A motor's terminal box stands on a hollow metal base, which stands on a flat pad on the motor. Both joints, pad to base and base to box, must keep out coolant splashes to IP54. The same part should serve in each. Sizes are from the centre of the opening.
- Pad: 56 mm square, with ears of 5.5 mm radius round four screws on a 50 mm square.
- Base: 60 mm square, with ears of 7.5 mm radius round the same screws.
- Both have a 48 mm square opening for the motor's leads, its corners cut off by 5.5 mm arcs round the screws.
- Metal collars on the base, 7.2 mm across, surround the screws and hold each joint at a gap of 1.2 mm.
- Oil and emulsion; the motor's side may reach about 100 °C.
- Two per pump, so 12,000 a year.

The collars fix the gap at 1.2 mm, so the sheet's thickness alone sets the squeeze. At 1.5 mm it is pressed by 0.3 / 1.5 = 20%, however hard the screws are tightened. I choose NBR, as it stands oil and emulsion; its life beside the hot motor is to be tested.

A flat shape can be cut from sheet on a steel-rule die, which needs webs that don't tear. The sides are 5 mm wide, of which 4 mm lie on the pad. Round each screw the rubber has a 6.5 mm radius, both outward and into the opening, and leaves 2.8 mm beside the hole. Following the pad's 5.5 mm ears would leave only 1.8 mm.

The holes are 7.4 mm, 0.1 mm clear of the collars all round, so the collars also place the gasket. The outline is 58 mm square and stays 1 mm inside the base's foot, where it is sheltered.

The model, in CadQuery:

```python
"""Base gasket."""

import math
import cadquery as cq

PAD_EAR = 5.5
PAD_OPEN = 48
PAD_PITCH = 50
GASKET_T = 1.5
BASE_SIDE = 60
BASE_EAR = 7.5
GASKET_HOLE = 7.4


def corners(pitch):
    return [(x * pitch / 2, y * pitch / 2) for x, y in ((1, 1), (-1, 1), (-1, -1), (1, -1))]


def eared(side, ear, notch=False):
    """A square with an ear, or a notch, at each of the pad's four screws."""
    square = cq.Workplane("XY").rect(side, side).extrude(GASKET_T)
    ears = cq.Workplane("XY").pushPoints(corners(PAD_PITCH)).circle(ear).extrude(GASKET_T)
    outline = square.cut(ears) if notch else square.union(ears)
    return (
        outline.edges("|Z")
        .filter(lambda e: math.isclose(max(abs(e.Center().x), abs(e.Center().y)), side / 2, abs_tol=1e-4))
        .fillet(2)
    )


gasket = (
    eared(BASE_SIDE - 2, BASE_EAR - 1)
    .cut(eared(PAD_OPEN, PAD_EAR + 1, notch=True))
    .cut(cq.Workplane("XY").pushPoints(corners(PAD_PITCH)).circle(GASKET_HOLE / 2).extrude(GASKET_T))
)

result = gasket
```
